Behind each end dock of a crawling robot, a circuit board with bare solder joints faces a metal end plate. A piece is needed between them. It also has to back the dock's four sprung bolts. All depths are from the dock's face.

- Board: its back lies at 8.1 mm. The middle, 14 mm across, must stay free for solder and contacts.
- End plate: near face at 10.1 mm, with an opening of 35.2 mm.
- Four M2 screws pass from dock to plate at (18.3, 10.2) and every quarter turn.
- Bolts: on radius 13 from −22.5°, every 90°, with 6.6 mm collars. Pushed in, they must stop at 14.1 mm. Each spring presses with up to 1.8 N.
- A partner's pointed bolts reach 9 mm deep on radius 13 from +22.5°, 2.2 mm thick where they leave the board.
- Lock motor: it lies beside the piece and reaches 10 mm deep; its nearest corner is 23.5 mm from the dock's axis.
- Yearly need: 40, for dry rooms.

It must insulate, stand light blows from the bolts and be true enough to centre in the plate. Acetal does all three and turns cleanly from bar; the holes are drilled afterwards. The bolts' pockets are milled flat, as the point of a 7.2 mm drill would pierce their floor.

A flange 46 mm across and 2 mm thick fills the space between board and plate exactly. It reaches past the screws, which run through 2.2 mm holes and clamp it, and stays 0.5 mm clear of the lock motor. Behind it a plug of 34.9 mm enters the 35.2 mm opening.

The bolts fix the depth. Their pockets are 7.2 mm wide and 6 mm deep from the board, so the floor lies at 14.1 mm and is itself the stop. The piece is 7.1 mm deep in all, which leaves 1.1 mm of floor under each spring.

The partner's tips come 0.9 mm past the board, into 4 mm holes that clear them all round. A 14 mm hole through the middle keeps the solder joints free.

CAD program (CadQuery, mm):

```python
"""Dock base. z = 0 is the board's back, 8.1 behind the dock's face; +z points to that face."""

import math
import cadquery as cq

BOARD_T = 1.6
CLEAR = {1.6: 1.8, 2: 2.2, 2.5: 2.7, 3: 3.2}  # ISO 273 clearance holes: medium for M1.6, fine for the others
DOCK_T = 6.5
WELL_D = 14  # opening round the contacts
BOLT_R, BOLT_ANGLE, SOCKET_ANGLE = 13, -22.5, 22.5
FACE_WALL = 4.1  # the dock's front wall; the bolts' collars rest behind it
BOLT_OUT = 9
COLLAR_T = 1
POCKET_D, TIP_HOLE_D = 7.2, 4  # room behind the board for the dock's own bolts and the partner's tips
POCKET_DEPTH = FACE_WALL + COLLAR_T + BOLT_OUT
BOARD_BACK = DOCK_T + BOARD_T
BASE_BACK, BASE_D, BASE_FLANGE_D, BASE_FLANGE_T = 15.2, 35, 46, 2
SCREW_FAR = 18.3
SCREW_NEAR = 10.2
DOCK_SCREWS = [(SCREW_FAR, SCREW_NEAR), (-SCREW_NEAR, SCREW_FAR), (-SCREW_FAR, -SCREW_NEAR), (SCREW_NEAR, -SCREW_FAR)]


def polar(r, angle):
    return r * math.cos(math.radians(angle)), r * math.sin(math.radians(angle))


def circle_of(r, start, count=4):
    return [polar(r, start + 360 * k / count) for k in range(count)]


BOLTS, SOCKETS = circle_of(BOLT_R, BOLT_ANGLE), circle_of(BOLT_R, SOCKET_ANGLE)


def bolt_pockets(body, z, through):
    """Behind a dock's board, whose back lies at z: spring pockets for its own bolts, holes for the partner's tips."""
    return (
        body.copyWorkplane(cq.Workplane("XY", origin=(0, 0, z)))
        .pushPoints(BOLTS)
        .hole(POCKET_D, POCKET_DEPTH - BOARD_BACK)
        .pushPoints(SOCKETS)
        .hole(TIP_HOLE_D, through)
    )


base = (
    cq.Workplane("XY")
    .circle(BASE_FLANGE_D / 2)
    .extrude(-BASE_FLANGE_T)
    .union(cq.Workplane("XY").circle(BASE_D / 2 - 0.05).extrude(-(BASE_BACK - BOARD_BACK)))
    .pushPoints([(0, 0)])
    .hole(WELL_D)
)
base = bolt_pockets(base, 0, BASE_BACK)
base = base.pushPoints(DOCK_SCREWS).hole(CLEAR[2])

result = base
```
